A robot's right driven wheel hangs on a swinging arm beside the chassis, and this is that arm; take the wheel axis as origin, x toward the pivot, y up and z outward from a plane 3 mm off the chassis wall. The gearmotor's flange lies against z 0 with a Ø40 pilot and four M5 threads on Ø52, the Ø150 tyre starts at z 12, the pivot's plain bush is Ø20 × 25 at x 165, y −17, and a Ø30 spring seat, screwed on by one M6 from below, stands at x −100, y −13, z 15. A fixed Ø16 screw head, reaching 7 mm past z 0 at x 105, y −17, has to limit the swing to ±4.5°, while the wheel presses with 350 N, 530 N at full rise, and the spring with up to 300 N; 120 a year.

The bush decides the thickness. The wheel's middle stands at z 32 and the bush's at about 13, so 530 N twists the arm with 10 Nm, and the bush needs its whole 25 mm to take that. I mill the arm from 25.4 mm plate of 6061-T6.

At the wheel that thickness is in the way. A Ø158 recess leaves a 10 mm web, 4 mm clear round the tyre and 2 mm beside it. The web takes the gearmotor, and its screw heads sink 5 mm so that they end flush. Bending is small: 300 N × 100 mm = 30 Nm gives about 5 MPa beside the pilot bore.

The stop needs no bracket. A slot 16.5 mm wide and 7.5 mm deep in the inner face runs over the fixed screw head, and its ends allow 4.5° each way. Under the spring the arm is 22 mm high, and the M6 screw is countersunk in its belly.

The part in FreeCAD (millimetres):

```python
"""Rocker."""

import math
import FreeCAD as App
import Part
from FreeCAD import Vector

CLEAR = {2: 2.4, 3: 3.4, 4: 4.5, 5: 5.5, 6: 6.6, 8: 9, 10: 11}
HEAD = {2: 3.8, 3: 5.5, 4: 7, 5: 8.5, 6: 10, 8: 13, 10: 16}
SUNK = 0.3  # a countersunk head lies this far below its face


def polar(radius, angle):
    return radius * math.cos(math.radians(angle)), radius * math.sin(math.radians(angle))


def circle_of(pcd, count, start=0):
    return [polar(pcd / 2, start + 360 * k / count) for k in range(count)]


def rod(d, z0, z1, x=0, y=0):
    return Part.makeCylinder(d / 2, z1 - z0, Vector(x, y, z0))


def prism(points, z0, z1):
    """Extrudes an outline of rows (x, y, fillet)."""
    corners = [Vector(x, y, z0) for x, y, _ in points]
    arcs = []
    for k, corner in enumerate(corners):
        radius = points[k][2]
        back = (corners[k - 1] - corner).normalize()
        ahead = (corners[(k + 1) % len(corners)] - corner).normalize()
        half = back.getAngle(ahead) / 2
        reach = radius / math.tan(half)
        middle = corner + (back + ahead).normalize() * (radius / math.sin(half) - radius)
        arcs.append((corner + back * reach, middle, corner + ahead * reach))
    edges = []
    for k, arc in enumerate(arcs):
        edges.append(Part.Arc(*arc).toShape())
        edges.append(Part.LineSegment(arc[2], arcs[(k + 1) % len(arcs)][0]).toShape())
    return Part.Face(Part.Wire(edges)).extrude(Vector(0, 0, z1 - z0))


def slot(x, y, length, width, depth):
    """A slot along y; length is between the centres of its ends."""
    r, h = width / 2, length / 2
    a, b = Vector(x + r, y - h, 0), Vector(x + r, y + h, 0)
    c, d = Vector(x - r, y + h, 0), Vector(x - r, y - h, 0)
    outline = Part.Wire([
        Part.LineSegment(a, b).toShape(),
        Part.Arc(b, Vector(x, y + h + r, 0), c).toShape(),
        Part.LineSegment(c, d).toShape(),
        Part.Arc(d, Vector(x, y - h - r, 0), a).toShape(),
    ])
    return Part.Face(outline).extrude(Vector(0, 0, depth))


WHEEL = 150
AXLE_Z = WHEEL / 2
ROCKER_X, ROCKER_THICK, ROCKER_THIN, PIVOT_Y, PIVOT_Z, STOP_Y = 208, 25.4, 10, 165, 58, 105
ROCKER_SWING = 4.5
BUSH = 20
STOP_HEAD = HEAD[10]
STOP_DEPTH = 7.5
SPRING_D = 30
SPRING_X = 223
SPRING_Y = -100
PAD_Z = 62
GEARBOX_PILOT = 40
GEARBOX_PCD = 52
GEARBOX_SCREWS = circle_of(GEARBOX_PCD, 4, 45)
ROCKER_COUNTERBORE, ROCKER_HUB, ROCKER_EYE, PIVOT_DROP = 5, 34, 18, AXLE_Z - PIVOT_Z
ROCKER_BELLY, (STOP_ARM, STOP_TRAVEL) = -PIVOT_DROP - ROCKER_EYE, polar(PIVOT_Y - STOP_Y, ROCKER_SWING)


def cup_hole():
    """Countersunk from the belly, up through the spring pad."""
    at, up = Vector(SPRING_Y, ROCKER_BELLY, SPRING_X - ROCKER_X), Vector(0, 1, 0)
    r = CLEAR[6] / 2
    sink = 2.24 * 6 + 2 * SUNK
    wide = sink / 2 + 0.3
    hole = Part.makeCylinder(r, PAD_Z - AXLE_Z - ROCKER_BELLY + 1, at, up)
    return hole.fuse(Part.makeCone(wide, r, wide - r, at - up * 0.3, up))


pad, tail, nose = PAD_Z - AXLE_Z, SPRING_Y - SPRING_D / 2 - 1, PIVOT_Y + ROCKER_EYE
rocker = prism([(tail, pad, 4), (tail, ROCKER_BELLY, 4), (nose, ROCKER_BELLY, 16), (nose, ROCKER_EYE - PIVOT_DROP, 16),
                (30, ROCKER_HUB, 20), (-30, ROCKER_HUB, 20), (SPRING_Y + 20, pad, 10)], 0, ROCKER_THICK)
rocker = rocker.cut(rod(WHEEL + 8, ROCKER_THIN, ROCKER_THICK + 1))
rocker = rocker.cut(rod(GEARBOX_PILOT, -1, ROCKER_THIN + 1))
rocker = rocker.cut(rod(BUSH, -1, ROCKER_THICK + 1, PIVOT_Y, -PIVOT_DROP))
rocker = rocker.cut(slot(PIVOT_Y - STOP_ARM, -PIVOT_DROP, 2 * STOP_TRAVEL - 0.5, STOP_HEAD + 0.5, STOP_DEPTH))
rocker = rocker.cut(cup_hole())
for x, y in GEARBOX_SCREWS:
    rocker = rocker.cut(rod(CLEAR[5], -1, ROCKER_THIN + 1, x, y))
    rocker = rocker.cut(rod(HEAD[5] + 0.7, ROCKER_THIN - ROCKER_COUNTERBORE, ROCKER_THIN + 1, x, y))

result = rocker.removeSplitter()
Part.show(result)
```
